- Pivot for a leg link at a robot's hip. The link swings on it by about 43°.
- Datum: z = 0 where the link's side begins, outward positive.
- Hip plate: 8 mm of aluminium from z = -9 to -1, with a 12 mm reamed hole. A 1 mm shim ring fills the gap to z = 0. Behind the plate there is room for a few millimetres.
- Link: 6 mm thick, with a flanged bush of 10 mm bore, 7 mm long in all. It needs 0.2 mm of play on each side.
- The link must come off for service without disturbing the pin.
- Load: about 2,500 N across the pin at worst, reversing, with some side pull outward.
- Eight needed each year, four to a robot.

The pin is a short cantilever. The load acts 3.7 mm from the shoulder, so the 10 mm journal bends at 2,500 N x 3.7 mm / 97 mm³ = 95 MPa. Quenched and tempered 42CrMo4 is far above that and wears well in the bush.

It goes in from behind the plate. A 16 mm head, 2 mm thick, stops it there, so a link that pulls outward can't draw the pin through, even if the press loosens in the aluminium. The seat is 12.04 mm, a 0.04 mm press, and 9 mm long to pass through plate and shim.

The journal is 9.96 mm and runs 7.4 mm to a groove for an 8 mm E-clip, which is the bush's 7 mm plus 0.2 mm a side. The groove lies outside the loaded length, so its 8 mm core carries no bending. With the clip off, the link slides away and the pin stays.

The part in CadQuery (millimetres):

```python
"""Hip pin."""

import cadquery as cq

PRESS = 0.04
RUN = 0.04
SIDE_PLAY = 0.2
CHEEK_T = 8
SHORT = 0.3  # the chamfers
LINK_T = 6
PIN_D, SEAT_D, BUSH_FLANGE = 10, 12, 1
CLIP_D = 8
CLIP_GROOVE = 1.05
PIN_END = 10.5
PIN_HEAD_D = 16
PIN_HEAD_T = 2
PIN_COLLAR = 1  # the shim ring between the hip plate and the link's bush
JOURNAL_L = BUSH_FLANGE + LINK_T + 2 * SIDE_PLAY

seat = CHEEK_T + PIN_COLLAR

# the groove of the E-clip
groove = (
    cq.Workplane("XY")
    .workplane(offset=JOURNAL_L)
    .circle(PIN_D / 2)
    .circle(CLIP_D / 2)
    .extrude(CLIP_GROOVE)
)

pin = (
    cq.Workplane("XY")
    .workplane(offset=-seat - PIN_HEAD_T)
    .circle(PIN_HEAD_D / 2)
    .extrude(PIN_HEAD_T)
    .faces("<Z")
    .edges()
    .chamfer(SHORT)
    .faces(">Z")
    .workplane()
    .circle((SEAT_D + PRESS) / 2)
    .extrude(seat)
    .faces(">Z")
    .edges()
    .chamfer(SHORT)
    .faces(">Z")
    .workplane()
    .circle((PIN_D - RUN) / 2)
    .extrude(PIN_END)
    .faces(">Z")
    .edges()
    .chamfer(SHORT)
    .cut(groove)
)

result = pin
```
